A robot's touchscreen needs a glossy surround that joins the cabinet's front to the deck behind it. From the robot's centre line and the ground, with y to the rear, the cabinet has a 240 mm wide front face at y = −210 and 45° faces running back to (±200, −130); its top edge is at 740 mm in front and climbs along the 45° faces to 858 mm. The deck's top is at 900 mm and its front edge at y = −127. The screen is 192 × 125 mm, centred at (0, −173, 826), leans back 28.5° and hangs on its own bracket, which takes the finger loads; M3 screws at ±110 across and ±32 along the slope join bracket and surround: they run from behind through both into threaded inserts in a bezel, 240 × 156 mm and 6 mm thick, that frames the screen on the surround's face. The surround is wiped with disinfectant and sometimes knocked. Make 150 a year.

The part is all visible surface, with rounded edges where several slopes meet, so I mould it in ABS and spray it gloss. The tool is dear at 150 a year; that is the price of even walls and clean edges.

It is a 2.5 mm shell standing 3 mm outside the cabinet, which leaves a 0.5 mm gap. Its lower edge follows the cabinet's climbing edge, from 723 to 841 mm, and overlaps it by 17 mm, so the joint stays hidden. The rear edge stops 0.4 mm short of the deck. Edges are rounded to 5 mm.

The mould opens square to the screen. Seen that way the top leans 28.5° and the other large faces more, so no slides are needed. Only the last 4 mm or so of each side lies along the draw. The screen's opening is 194 × 127 mm, 1 mm clear all round.

The model, in FreeCAD:

```python
"""Fascia."""

import math
import FreeCAD as App
import Part
from FreeCAD import Vector

WIDTH, DEPTH, CORNER = 400, 420, 80
DECK_Z = 900
CLEAR = {3: 3.4, 4: 4.5, 5: 5.5, 6: 6.6, 8: 9}  # clearance holes, ISO 273
HOOD_GROW = 3
HOOD_T = 2.5
HOOD_R = 5
HOOD_SEAM = -127
CREASE_Z, CHIN_Z, CHEEK_Z, SLOPE = 753, 723, 841, 28.5  # the slope is from upright
BEZEL_UP = 83
SCREEN = (192, 125)
BEZEL_SCREW = (110, 32)
SIDES = (-1, 1)


def four(x, y):
    return [(s * x, t * y) for s in SIDES for t in SIDES]


def octagon(w, d, cut):
    """Corners of a rectangle with cut corners, anticlockwise from the left side's rear end."""
    x, y = w / 2, d / 2
    return [(-x, y - cut), (-x, cut - y), (cut - x, -y), (x - cut, -y), (x, cut - y), (x, y - cut), (x - cut, y), (cut - x, y)]


def plan(grow=0.0):
    return octagon(WIDTH + 2 * grow, DEPTH + 2 * grow, CORNER + grow * (2 - math.sqrt(2)))


def on(plane, x, y, z=0.0):
    return plane * App.Placement(Vector(x, y, z), App.Rotation())


def prism(points, direction):
    return Part.Face(Part.makePolygon(points + points[:1])).extrude(direction)


SLOPE_PLANE = App.Placement(Vector(0, -DEPTH / 2 - HOOD_GROW, CREASE_Z), App.Rotation(Vector(1, 0, 0), 90 - SLOPE))
SCREEN_AT = on(SLOPE_PLANE, 0, BEZEL_UP)


def fascia_body(inset):
    """The eight-sided hood with its front sloped off, all edges rounded."""
    points = [Vector(x, y, CHIN_Z - 60) for x, y in plan(HOOD_GROW - HOOD_R)]
    core = prism(points, Vector(0, 0, DECK_Z - HOOD_R - CHIN_Z + 60))
    front_off = Part.makeBox(600, 600, 300, Vector(-300, -300, -HOOD_R))
    core = core.cut(front_off.transformed(SLOPE_PLANE.toMatrix())).Solids[0]
    return core.makeOffsetShape(HOOD_R - inset, 1e-4, inter=True, join=0)


front, side = -DEPTH / 2 - HOOD_GROW + 3, CORNER - DEPTH / 2
fascia = fascia_body(0).cut(fascia_body(HOOD_T))

# the lower edge climbs from chin to cheek
outline = [(front - 9, CHIN_Z), (front, CHIN_Z), (side - 2, CHEEK_Z), (HOOD_SEAM - 0.4, CHEEK_Z), (HOOD_SEAM - 0.4, DECK_Z + 1), (front - 9, DECK_Z + 1)]
fascia = fascia.common(prism([Vector(-WIDTH, y, z) for y, z in outline], Vector(2 * WIDTH, 0, 0)))

reach = HOOD_T + 0.5
w, h = SCREEN[0] + 2, SCREEN[1] + 2
window = Part.makeBox(w, h, 2 * reach, Vector(-w / 2, -h / 2, -reach))
window = window.makeFillet(3, [e for e in window.Edges if e.BoundBox.ZLength > reach])
openings = [window]
for x, y in four(*BEZEL_SCREW):
    openings.append(Part.makeCylinder(CLEAR[3] / 2, 2 * reach, Vector(x, y, -reach)))
for opening in openings:
    fascia = fascia.cut(opening.transformed(SCREEN_AT.toMatrix()))

result = fascia.removeSplitter()
Part.show(result)
```
